Beside a welding robot stands a post that holds up the torch cable, and this is its lower length. It is welded upright on a steel foot plate, where four ribs 102 mm high brace it. At the top it takes a boom, a bent tube 17.2 mm outside whose straight leg starts 1,005 mm above the plate. The boom carries a spring balancer and up to 3 kg of cable, 565 mm out from the post, which with its own weight bends the post with about 21 N m. It stands indoors and is painted after welding. 400 posts a year.

A plain S235 tube is enough here: sawn to length, welded and painted, with no machining. I pick 22 mm outside with a 2.2 mm wall, because its 17.6 mm bore lets the boom slide in with 0.2 mm all round. The joint then needs no sleeve or clamp, only a weld round the rim. The tube must be bought as cold-drawn precision tube (E235, as strong as S235), whose bore is smooth and true to 0.15 mm. Ordinary welded tube won't do: a wall 10% too thick narrows the bore by 0.44 mm, more than the 0.4 mm of play, and the seam stands up inside as well. The boom needs a limit too: the bore may be as small as 17.45 mm, and ordinary 17.2 mm pipe can come 0.3 mm or more too thick, so the boom's straight leg must be picked to measure 17.4 mm at most.

The tube is 1,085 mm long, so the boom sits 80 mm deep. That depth guides the boom for welding, but it doesn't spare the weld. Under load the post bends by only 0.05 mm over those 80 mm, so the 0.2 mm gap need not close, and the weld must carry the whole 21 N m. With a throat of 1.5 mm round the boom, its section modulus is π/4 × 17.2² × 1.5 = 349 mm³, which gives 60 MPa. A sound weld bears that, but it must run all the way round; a few tacks are not enough.

With a section modulus of 617 mm³, 21 N m gives 34 MPa, well within S235. Stiffness is the weaker side: the top leans by up to 9 mm under full load. That does no harm, since the cable hangs from a cord.

The model, in FreeCAD:

```python
"""Mast."""

import FreeCAD as App
import Part
from FreeCAD import Vector

MAST_D = 22
MAST_WALL = 2.2
MAST_STEP = 1085

d = MAST_D
bore = MAST_D - 2 * MAST_WALL
z0 = 0
z1 = MAST_STEP

tube = Part.makeCylinder(d / 2, z1 - z0, Vector(0, 0, z0))
tube = tube.cut(Part.makeCylinder(bore / 2, z1 - z0, Vector(0, 0, z0)))

result = tube
Part.show(result)
```
